Each drive sprocket of a rubber-tracked robot has a toothed wheel between two side discs. This brief is for the disc.

- The toothed wheel is 34 mm wide and 178 mm in diameter.
- The track's drive teeth are 30 mm wide and reach 18 mm inwards from the band. The band's inner face must run at 90 mm radius.
- The disc centres on a 45 mm hub and is clamped by five M8 bolts on a 78 mm circle.
- It carries the band's edge pressure under a pull of 1,571 N, and keeps the track's teeth from wandering sideways. Allow 400 N on one tooth.
- Grit and water get in.
- The outer disc comes off whenever a track is changed.
- Needed: 400 a year.

The disc is 180 mm in diameter, so the band rides on its rim at 90 mm radius and stands 1 mm clear of the toothed wheel. Two rims, each 5 mm wide, carry the pull at 1,571 / (90 x 10) = 1.7 MPa. The track's teeth have 2 mm of play on each side between the discs.

A side push of 400 N near the rim acts 42 mm outside the bolt circle. Spread over 84 mm of plate 5 mm thick, that is about 48 MPa, well below the yield of 5052-H32.

A flat disc needs only laser cutting. The bore is 45.4 mm, to slip over the hub by hand, and the bolt holes are 9 mm. Both faces are alike, so one piece serves inside and outside. Hard anodising, 40 µm thick, resists the grit.

The part in CadQuery (millimetres):

```python
"""Sprocket cheek."""

import cadquery as cq

CLEAR = {3: 3.4, 4: 4.5, 5: 5.5, 6: 6.6, 8: 9, 10: 11}  # ISO 273 medium
SPROCKET_D = 180
CHEEK_T = 5
HUB_D = 45
SPROCKET_PCD = 78
SPROCKET_BOLTS = 5

result = (
    cq.Workplane("XY")
    .circle(SPROCKET_D / 2)
    .circle((HUB_D + 0.4) / 2)
    .extrude(CHEEK_T)
    .faces(">Z")
    .workplane(origin=(0, 0, CHEEK_T))
    .polarArray(SPROCKET_PCD / 2, 0, 360, SPROCKET_BOLTS)
    .hole(CLEAR[8])
)
```
